In a small walking robot the chest turns on the pelvis about an upright axis, and this part joins the hobby servo's horn to the inner ring of the bearing there. Heights count upward from the horn's outer face: the horn is 20 mm across and 3 thick, with four M3 threads on a 14 mm circle; the bearing, bore 25 and width 4, stands from -2.2 to +1.8, and its inner ring may be touched out to 27.4 mm diameter. The chest's base lies flat on the ring at +1.8, has a central hole 6 mm wide and 1.45 deep that must find the axis, and is pulled down by the horn's screws. Below the ring the opening is 29.8 mm wide. Lifting the robot by its chest hangs 17 N on the joint, and the servo stalls at 2 N m. Five are needed a year.

The part has to clamp a ring, centre two neighbours and pass torque, all within a few millimetres of height. I print it solid in PETG, standing on its flange, so that the shoulder for the ring lies on top and needs no support. The web does need it, as it roofs the horn's recess, 20.3 mm across: I fill the recess with support, and scrape the web's underside flat afterwards, because it seats on the horn.

A 25 mm cylinder fills the bearing's bore. Its flange, 27.2 mm wide and 1.6 thick, sits under the inner ring and carries the 17 N when the robot is lifted. The cylinder ends at +1.7, 0.1 below the ring's top, so the screws nip the ring before they draw base and hub together.

A 20.3 mm recess centres the hub on the horn and leaves a web of 1.7 mm. Four 3.1 mm holes, drilled after printing, pass the screws closely. These carry the servo's torque from the horn into the chest's base, so the web between is only clamped. A 5.7 mm spigot, 1.2 high, centres the chest's base.

The part in build123d (millimetres):

```python
"""Waist hub. The hub of the waist's bearing; the horn screws draw the waist base down on its end, and its spigot centres the base. The horn's outer face, from which the brief counts heights, lies at z = 20"""

import math
from collections import namedtuple
from build123d import *

X, Y, Z = Vector(1, 0, 0), Vector(0, 1, 0), Vector(0, 0, 1)
ADD, CUT = Mode.ADD, Mode.SUBTRACT
FOOTED = (Align.CENTER, Align.CENTER, Align.MIN)


def sin(angle):
    return math.sin(math.radians(angle))


def cos(angle):
    return math.cos(math.radians(angle))


SNUG = 0.15  # a side, round a horn that a recess centres, and round the spigot
CLOSE = 0.1  # on the diameter of a screw that is also a dowel or a pivot; its hole is drilled after printing
LEAD_IN = 0.4
Screw = namedtuple("Screw", "bought d length head high pilot finish countersunk", defaults=(False,))  # a countersunk screw's length holds its head
SCREWS = {
    "Ear screw": Screw("washer-head tapping screw 2.2 x 9.5, flange 6, thread-forming", 2.2, 9.5, 4.2, 2, 1.75, "zinc steel"),
    "Ear bolt": Screw("ISO7045 M2.5x30", 2.5, 30, 5, 2.1, None, "zinc steel"),
    **{name: Screw(f"ISO7380 M3x{n}", 3, n, 5.7, 1.65, None, "blackened steel")
       for name, n in (("Horn screw", 6), ("Fork horn screw", 8), ("Long horn screw", 10), ("Hub horn screw", 12), ("Hip horn screw", 16))},
    "Pad screw": Screw("ISO4762 M3x14", 3, 14, 5.5, 3, None, "blackened steel"),
    "Short screw": Screw("TAPPING 2.2x6.5", 2.2, 6.5, 4.2, 1.8, 1.75, "zinc steel"),
    "Cover screw": Screw("TAPPING 2.2x9.5", 2.2, 9.5, 4.2, 1.8, 1.75, "zinc steel"),
    "Wrist screw": Screw("TAPPING 2.2x16", 2.2, 16, 4.2, 1.8, 1.75, "zinc steel"),
    "Thigh screw": Screw("TAPPING 2.9x9.5", 2.9, 9.5, 5.5, 2.3, 2.3, "zinc steel"),
    "Retainer screw": Screw("countersunk tapping screw 2.2 x 6, thread-forming", 2.2, 6, 3.8, 0.8, 1.75, "zinc steel", True),
    "Deck screw": Screw("thread-forming countersunk screw DIN 7500 M, M3 x 8", 3, 8, 5.6, 1.3, 2.4, "blackened steel", True),
    "Latch screw": Screw("ISO7045 M2x6", 2, 6, 4, 1.6, None, "zinc steel"),
    "Neck screw": Screw("TAPPING 1.7x5", 1.7, 5, 3.2, 1.4, 1.35, "zinc steel"),
    "Catch screw": Screw("TAPPING 1.7x6", 1.7, 6, 3.2, 1.4, 1.35, "zinc steel"),
    "Nod arm screw": Screw("TAPPING 1.7x10", 1.7, 10, 3.2, 1.4, 1.35, "zinc steel"),
    "Long neck screw": Screw("TAPPING 1.7x12", 1.7, 12, 3.2, 1.4, 1.35, "zinc steel"),
    **{f"Cap screw {n}": Screw(f"thread-forming socket cap screw DIN 7500 E, M3 x {n}", 3, n, 5.5, 3, 2.4, "blackened steel") for n in (8, 10, 12, 16)},
}
Row = namedtuple("Row", "screw seats out grip sink play", defaults=(0, 0.35))
Bearing = namedtuple("Bearing", "bore outside width")
WAIST_BEARING = Bearing(25, 32, 4)
RING_LAND, NIP = 1.1, 0.1  # how much of a ring's side its shoulder covers; how far the ring stands out of its seat, so that the screws clamp it
Servo = namedtuple("Servo", "length width short down up ears ear_t pitch across hole horn")
STANDARD = Servo(40.4, 20, 10.1, 26.7, 10, 54.5, 2.5, 49.5, 10, 4.4, 17)  # standard-size hobby servo; its horn's outer face stands 17 above the underside of its ears
HORN_D, HORN_T, HORN_CIRCLE = 20, 3, 14  # 25T disc horn, four M3 holes
HORN_PILOT = 1.5
HUB_T = 1.6
WAIST_YAW_SERVO = Plane((0, 0, 3), x_dir=Y, z_dir=Z)
WAIST_HORN = Plane(WAIST_YAW_SERVO.offset(STANDARD.horn).origin, x_dir=X + Y, z_dir=Z)
WAIST_RING_Z = (17.8, 17.8 + WAIST_BEARING.width)  # the waist's bearing
WAIST_HUB_T = WAIST_RING_Z[1] - NIP - WAIST_HORN.origin.Z  # its hub's web over the horn
WAIST_PILOT_D, WAIST_PILOT_H = 6, 1.2  # the hole under the waist base, and the height of the hub's spigot in it


def pin(start, way, d, length, mode=ADD, lead=0.0):
    """A cylinder from start; lead chamfers its far end."""
    with Locations(Plane(start, z_dir=way)):
        Cylinder(d / 2, length - lead, align=FOOTED, mode=mode)
        if lead:
            with Locations((0, 0, length - lead)):
                Cone(d / 2, d / 2 - lead, lead, align=FOOTED, mode=mode)


def bore(start, way, d, depth, lead=0.0):
    """A round hole from start; lead chamfers its mouth."""
    pin(start, way, d, depth, CUT)
    if lead:
        with Locations(Plane(start, z_dir=way)):
            Cone(d / 2 + lead, d / 2, lead, align=FOOTED, mode=CUT)


def holes(*rows):
    """Clearance holes and counterbores for rows of screws."""
    for row in rows:
        screw = SCREWS[row.screw]
        for seat in row.seats:
            bore(seat, -row.out, screw.d + row.play, row.grip, (screw.head - screw.d - row.play) / 2 * screw.countersunk)
            if row.sink:
                bore(seat, row.out, screw.head + 0.6, row.sink)


def moved(row, place):
    """A row of screws as seen from outside the plane in which it is given."""
    return row._replace(seats=[place.from_local_coords(p) for p in row.seats], out=place.from_local_coords(row.out) - place.origin)


def horn_screws(place, screw="Horn screw", sink=0.0, grip=None):
    """Four screws in close holes: they are the dowels that clock a piece on its horn, and bear the torque in shear."""
    grip = grip or SCREWS[screw].length - HORN_T
    return moved(Row(screw, [(HORN_CIRCLE / 2 * cos(a), HORN_CIRCLE / 2 * sin(a), grip) for a in range(45, 360, 90)], Z, grip, sink, CLOSE), place)


def horn_seat(place, deep=HORN_PILOT):
    """The recess that centres a piece on the horn whose face is given."""
    bore(place.offset(-deep).origin, place.z_dir, HORN_D + 2 * SNUG, deep, LEAD_IN)


bearing = WAIST_BEARING
ring = WAIST_RING_Z[0]
horn = WAIST_HORN
web = WAIST_HUB_T
spigot = (WAIST_PILOT_D - 2 * SNUG, WAIST_PILOT_H)

low, face = ring - HUB_T, horn.origin.Z
with BuildPart() as part:
    pin(Z * low, Z, bearing.bore, face + web - low, lead=LEAD_IN)
    pin(Z * low, Z, bearing.bore + 2 * RING_LAND, HUB_T)
    if spigot:
        pin(Z * (face + web), Z, *spigot, lead=LEAD_IN)
    horn_seat(horn, face - low)
    holes(horn_screws(horn, grip=web))

result = part.part
```
